Rear panel for a 3U chiller, 600 a year. Positions are (x, z) from the unit's centreline and underside, seen from the front. It closes a 440 mm tray with 4 mm bends. M4 threads lie behind at (±209, 16), (±209, 112), (52, 42) and (52, 112). Cover tabs with 2 mm inside bends, from z 129 down, are screwed on at z 112, x ±209, 52 and 111. Inside hang fans at x -140 and -20, z 65.5, bore 115 mm, 4.8 mm screws on 105 mm squares; they lift out past the fixed panel. It takes 17.5 mm couplings at (63, 18) and (90, 50), C14 inlet at (88, 82), 30.2 x 22.2 mm snap-in breaker at (85, 111), M4 earth stud at (56, 64), upright DE-9 and USB-B sockets at (210, 44) and (210, 84). Above z 115.7, a 76.4 mm spill spout leaves at x 160.

Nearly everything here is a hole in a flat sheet, so I laser cut it from 2 mm 5052-H32 aluminium and powder coat it. A 10 mm circle round the earth stud's hole is masked on the inside and stays bare, because the coat would insulate the panel from the mains earth. 

The top edge stops at z 127, 2 mm under the covers, which clears the inside bend of their tabs. The 4 mm corners follow the tray's bends.

Fan holes are 5.2 mm, so the 4.8 mm screws pass from outside and bite in the fan's own frame. Taking them out frees the fan while the panel and couplings stay. Between the two 116 mm openings a 4 mm web remains.

At x 111 no thread lies behind the panel, so a 5.4 mm hole there takes a clinch nut for the cover. The breaker opening is 30.4 mm long, 0.2 mm over nominal, for its snaps to pass a 2 mm sheet. The spout's notch is 78 mm wide with its sill at z 115, about 0.8 mm clear at each side.

The model, in FreeCAD:

```python
"""Rear panel."""

import FreeCAD as App
import Part
from FreeCAD import Vector

BACK = Vector(0, 1, 0)
BOTH = (-1, 1)
CLEAR = {3: 3.4, 4: 4.5}  # clearance holes, ISO 273
WIDE = 5.2  # for M4 where a bend lies between the holes that meet
CLINCH = {3: 4.2, 4: 5.4}  # holes for clinch nuts and standoffs
AIR_D = 116
FAN_PITCH = 105
T, BEND_R = 2, 2  # sheet and inside radius
SIDE, DEPTH, TOP = 220, 559, 131
LEDGE_Z = TOP - T
COVER_X = 217
DIVIDER_X = 40
BAY_X = DIVIDER_X + T
TAB_W = 16
TAB_Z = 112
STACK_Z = TOP / 2
LANE_X, LOW_Z = 63, 18  # the hoses run along the divider, with room for their foam
FAN_X = (-140, -20)
TANK_X = 160
SPOUT_CUT = (78, 115)
INLET = (LANE_X, LOW_Z)
OUTLET = (90, 50)
MAINS_CUT, BREAKER_CUT, DATA_CUT = (27.5, 20), (30.2, 22.2), (19, 12)  # IEC 60320 C14, rocker, DE-9 and USB-B
MAINS_PITCH = 40
DATA_PITCH = 25
DATA_X = 210


def pair(place, dx, dz):
    """Two places, dx and dz apart, about the middle one."""
    x, z = place
    return [(x + s * dx / 2, z + s * dz / 2) for s in BOTH]


def four(places, dx, dz):
    return [(x + s * dx / 2, z + t * dz / 2) for x, z in places for s in BOTH for t in BOTH]


# Places on the panel, as (x, z)
FANS = [(x, STACK_Z) for x in FAN_X]
FAN_SCREWS = four(FANS, FAN_PITCH, FAN_PITCH)
TAB_X = (TAB_W / 2 - COVER_X, BAY_X + 10, 111, COVER_X - TAB_W / 2)
COVER_SCREWS = [(x, TAB_Z) for x in TAB_X]
REAR_SCREWS = [(TAB_X[0], 16), (TAB_X[3], 16), (TAB_X[1], 42)]
COUPLINGS = [INLET, OUTLET]
MAINS, BREAKER, EARTH = (88, 82), (85, 111), (56, 64)
SERIAL, USB = (DATA_X, 44), (DATA_X, 84)
INLET_SCREWS = pair(MAINS, MAINS_PITCH, 0)
JACK_POSTS, USB_SCREWS = pair(SERIAL, 0, DATA_PITCH), pair(USB, 0, DATA_PITCH)


def slab(place, width, height, y0, y1, radius=0):
    """A block centred on place, from y0 to y1, with its corners rounded."""
    x, z = place
    block = Part.makeBox(width, y1 - y0, height, Vector(x - width / 2, y0, z - height / 2))
    if radius:
        corners = [e for e in block.Edges if e.BoundBox.XLength < 0.01 and e.BoundBox.ZLength < 0.01]
        block = block.makeFillet(radius, corners)
    return block


def opening(place, width, height, radius=0):
    return slab(place, width, height, DEPTH - 2 * T, DEPTH + T, radius)


def pierce(shape, places, d):
    return shape.cut([Part.makeCylinder(d / 2, 3 * T, Vector(x, DEPTH - 2 * T, z), BACK) for x, z in places])


panel = slab((0, LEDGE_Z / 2 - 1), 2 * SIDE, LEDGE_Z - BEND_R, DEPTH - T, DEPTH, BEND_R + T)
panel = panel.cut(opening((TANK_X, TOP), SPOUT_CUT[0], 2 * (TOP - SPOUT_CUT[1]), 1))
panel = pierce(panel, FANS, AIR_D)
panel = pierce(panel, [EARTH], CLEAR[4])
panel = pierce(panel, REAR_SCREWS + COVER_SCREWS + FAN_SCREWS, WIDE)
panel = pierce(panel, [COVER_SCREWS[2]], CLINCH[4])
panel = pierce(panel, INLET_SCREWS + JACK_POSTS + USB_SCREWS, CLEAR[3])
panel = pierce(panel, COUPLINGS, 18)
panel = panel.cut(opening(MAINS, *MAINS_CUT))
for place in (SERIAL, USB):
    panel = panel.cut(opening(place, DATA_CUT[1], DATA_CUT[0]))  # long side upright
panel = panel.cut(opening(BREAKER, BREAKER_CUT[0] + 0.2, BREAKER_CUT[1]))  # longer for its snaps in a 2 mm panel

result = panel
Part.show(result)
```
